A floodlight's glass pane is held between two metal frames, with one of these seals on each side of it. Datum: the centre of the window.

- Window in both frames: 36 x 24 mm, corner radius 2.5 mm; the seal must not cover it.
- Glass: 42 x 30 x 1.1 mm, corner radius 5.5 mm.
- One frame has a flat land 3 mm wide. The other has a pocket of 43 x 31 mm, with a 0.5 mm radius at its foot.
- The frames stop 2.7 mm apart, so each seal has 0.8 mm; allow ±0.1 mm for the castings.
- The glass must not be overstressed, and must stay dry inside in rain.
- -20 °C to 80 °C, beside a strong lamp. 12,000 a year.

Heat, cold and strong light together point to silicone. A soft grade, 30 Shore A, seals against cast faces without pressing hard on thin glass.

I take 1 mm sheet for the 0.8 mm gap, a squeeze of 20 %. If the castings are off by 0.1 mm, the two seals share it and the squeeze becomes 15 or 25 %, which still seals. At 20 % the ring's 270 mm² would push with about 70 N if the rubber could slide freely. Frame and glass grip it, and a band twice as wide as it is thick is then nearly three times as stiff: up to 200 N, or 0.7 N/mm², spread round the pane. The two seals lie opposite each other, so this squeezes the glass but does not bend it.

The ring is flat and of one thickness, so a steel-rule die cuts it from sheet and no rubber mould is needed. The opening is 38 x 26 mm with a corner radius of 3.5 mm, so the inner edge stands 1 mm back from the window all round. The band is 2.1 mm wide and ends just past the edge of the glass. Rubber keeps its volume, so at 20 % squeeze the inner edge bulges about 0.3 mm, which stays clear of the window. A 3.1 mm band that began at the window's edge would bulge about 0.4 mm into it, and press on the glass with twice the force. The shape is symmetric, so the same piece serves both sides and cannot be fitted the wrong way round.

The model, in FreeCAD:

```python
"""Lens gasket."""

import FreeCAD as App
import Part
from FreeCAD import Vector

CHAMBER = (36, 24, 2.5)
LAND = 3
GASKET_W = LAND + 0.1  # from the window's edge to the seal's outer edge
GASKET_T = 1
BULGE_ROOM = 1  # from the window's edge to the opening's: the squeezed rubber bulges inward


def plate(width, length, radius, thickness):
    box = Part.makeBox(width, length, thickness, Vector(-width / 2, -length / 2, 0))
    corners = [e for e in box.Edges if e.BoundBox.ZLength > thickness / 2]
    return box.makeFillet(radius, corners)


def window(thickness, grow=0.0):
    return plate(CHAMBER[0] + 2 * grow, CHAMBER[1] + 2 * grow, CHAMBER[2] + grow, thickness)


gasket = window(GASKET_T, GASKET_W).cut(window(GASKET_T, BULGE_ROOM))

result = gasket
Part.show(result)
```
